At ON a fuse cover must be held at both ends, and at OFF released, by one part that the switch rotor drives. From the rotor axis, a 4 mm peg at 17 mm radius swings from 26 degrees below straight ahead at OFF to 14 above at ON, and for a moment up to 6 degrees past either as the rotor runs into its buffers. The cover's catches, 2.2 mm thick, are centred 52.5 mm above and 34.6 mm below, near opposite side walls; their openings run from 64.5 to 70.8 mm in front. The fuse needs the space up to 33 mm above and below, and the chamber ends at 56.5 mm, less a 0.7 mm lip from 34 to 52 mm in front. Its side walls are 31 mm apart, with guide channels 43.6 to 46.8 mm in front. The drive passes a partition 30 to 32 mm in front, through a slit 2.4 mm wide and 24.5 mm long, centred on the axis, which must stay closed to arc gas. The part works beside live metal at 690 V for 2,000 operations; 90,000 are needed a year.

A straight slide is the simplest way to reach both ends of the cover from one peg. The peg lifts it 17 x (sin 26 + sin 14) = 11.6 mm, through a fork with a 4.2 mm slot. With the overrun the full stroke is 17 x (sin 32 + sin 20) = 14.8 mm: 1.6 mm more at OFF and 1.7 mm more at ON.

It is moulded in flame-retardant PA6-GF30, which insulates beside the live fuse and makes fork, shutter and hooks in one piece.

Between the fuse's space and the lip at the chamber's end there are 22.8 mm. The full stroke leaves 8 mm of that for a hook, and the hook takes 7.6 mm, with a 3.3 mm post and a 4.3 mm nose. At ON the nose passes right through the 2.2 mm catch; at OFF it stands 9 mm clear. With a 5 mm post the hook would take 9.3 mm, and in the overrun the upper post would enter the fuse's space by 1.4 mm past OFF and the lower nose by 1.6 mm past ON, where they can strike a long fuse. The thinner post sets the lower nose 1.7 mm further down, where it would reach only 0.9 mm into a catch 34.6 mm below the axis. The cover's designer is therefore asked to move that catch 1.7 mm down, to 36.3 mm below the axis, and to shift the label slot that it would then close.

Rails 2.8 mm thick run in the 3.2 mm channels. Each has a tail running the other way, so the slider bears on each side wall over more than 80 mm and cannot cock.

The shutter over the slit is 41.6 mm long, from 19.2 mm below the middle of the fork to 22.4 mm above it. It needs at least 24.5 + 14.8 = 39.3 mm to cover the slit throughout the full stroke, and at either end of that stroke it still reaches 1.1 mm past the slit. A shutter for the travel from OFF to ON alone, 24.5 + 11.6 = 36.1 mm long, would cover the slit at rest, but in the overrun it would bare 1.6 mm of the upper end past OFF and 1.7 mm of the lower end past ON, and arc gas could pass.

The model, in build123d:

```python
"""Cover lock. A slider behind the fuse: the rotor's cam lies in its fork, and at ON a hook beyond each end of the fuse holds a catch of the cover."""

from math import cos, radians, sin
from build123d import *

WALL, DRAFT, PLAY = 2, 0.6, 0.2
POLE_W = 35
ROTOR_TURN = 40
SIDE = POLE_W / 2
FLOOR = SIDE - WALL
CHAMBER_X = 30
SEAM = [(71, 38), (74, 35)]  # step in the edge that the fuse cover sits on
RIM = SEAM[0][0]
BAR_T = 2.5
CONTACT_Z = 7  # the upper and lower contacts lie on either side of the middle
PAD_X = 42
HUB_R = 13.5
LOCK_X, LOCK_Z, LOCK_W, LOCK_T = (PAD_X + 1.8, PAD_X + 4.6), (11.6, 13.9, FLOOR - PLAY), 5, 2
LOCK_REACH = 54
LOCK_POST_T = 3.3  # keeps the hooks out of the fuse's space when the rotor overruns
LOCK_NOSE = 4.3
CATCH_X = 64.5
LOCK_BAR, LOCK_TAIL = (36, PAD_X - 1), (37.7, 35)
CAM_R, CAM_D, CAM_OFF = 17, 4, -26


def polar(r, angle):
    return r * cos(radians(angle)), r * sin(radians(angle))


def both_halves(points):
    """Closes the upper half of an outline with its mirror image."""
    return points + [(x, -y, *r) for x, y, *r in reversed(points) if y]


def outline(points):
    """A polygon; a third number rounds that corner."""
    with BuildSketch() as sketch:
        with BuildLine():
            Polyline([p[:2] for p in points], close=True)
        make_face()
        for x, y, r in (p for p in points if len(p) == 3):
            fillet(sketch.vertices().sort_by_distance((x, y, 0))[0], r)
    return sketch.sketch


def rect(x0, x1, y0, y1, *r):
    return outline([(x0, y0, *r), (x1, y0, *r), (x1, y1, *r), (x0, y1, *r)])


def pad(sketch, start, end, plane=Plane.XY, draft=DRAFT, mode=Mode.ADD):
    """Extrudes a sketch between two levels of a plane, narrowing by the draft."""
    base, way = plane.offset(start), plane.z_dir * (end - start)
    for face in sketch.faces():
        body = Solid.extrude(base * face, way)
        sides = [f for f in body.faces() if abs(f.normal_at().dot(base.z_dir)) < 0.5]
        add(body.draft(sides, Plane(base.origin, z_dir=way), draft) if draft else body, mode=mode)


CAM = polar(CAM_R, CAM_OFF)
LOCK_TRAVEL = polar(CAM_R, CAM_OFF + ROTOR_TURN)[1] - CAM[1]
LOCK_POSTS = [(1, LOCK_REACH - LOCK_TRAVEL - LOCK_NOSE), (-1, LOCK_POST_T - LOCK_REACH)]  # side, and the face that carries the hook

cam, jaw, (back, front), base, top = CAM[1], (CAM_D + PLAY) / 2, LOCK_X, CHAMBER_X + WALL + PLAY, RIM - 0.5
fork = [(base + 1, LOCK_W / 2), (CAM_R + 6, jaw + 2.5), (HUB_R + 0.3, jaw + 2.5, 1), (HUB_R + 0.3, jaw), (CAM_R + jaw + 0.5, jaw, 1)]
with BuildPart() as lock:
    with Locations((0, cam)):
        pad(outline(both_halves(fork)), -LOCK_T / 2, LOCK_T / 2, draft=0)
        for way in (1, -1):
            # A shutter that covers the slit in the partition even when the rotor overruns, and a bar across the chamber
            pad(rect(base, base + 1.5, -19.2, 22.4) + rect(base, LOCK_BAR[0] + 1, -1.6, 1.6), 0, way * (CONTACT_Z - BAR_T / 2 - 0.5))
            pad(rect(*LOCK_BAR, -1.6, 1.6), 0, way * LOCK_Z[2])
    for way, y in LOCK_POSTS:
        root, knee, end = cam + way * 0.3, cam + way * (LOCK_W + 0.3), y + LOCK_NOSE if way > 0 else y - LOCK_POST_T
        rail = [(LOCK_BAR[0] + 2, root), (front, root), (front, end), (back, end), (back, knee, 1.5), (LOCK_BAR[0] + 4, knee)]
        hook = [(front, y - LOCK_POST_T), (top, y - LOCK_POST_T, 2), (top, y + LOCK_NOSE, 1), (CATCH_X + 1, y + LOCK_NOSE),
                (CATCH_X + 0.4, y + LOCK_NOSE - 1), (CATCH_X + 0.4, y, 1), (front, y)]
        # Each rail has a tail the other way, so that the slider cannot cock between the side walls
        for runner in (outline(rail), rect(LOCK_BAR[0] + PLAY, LOCK_TAIL[0], cam - way * 0.3, cam - way * LOCK_TAIL[1])):
            pad(runner, way * LOCK_Z[0], way * LOCK_Z[2])
        pad(outline([(x - (x == front), *rest) for x, *rest in hook]), way * LOCK_Z[0], way * LOCK_Z[1])

result = lock.part
```
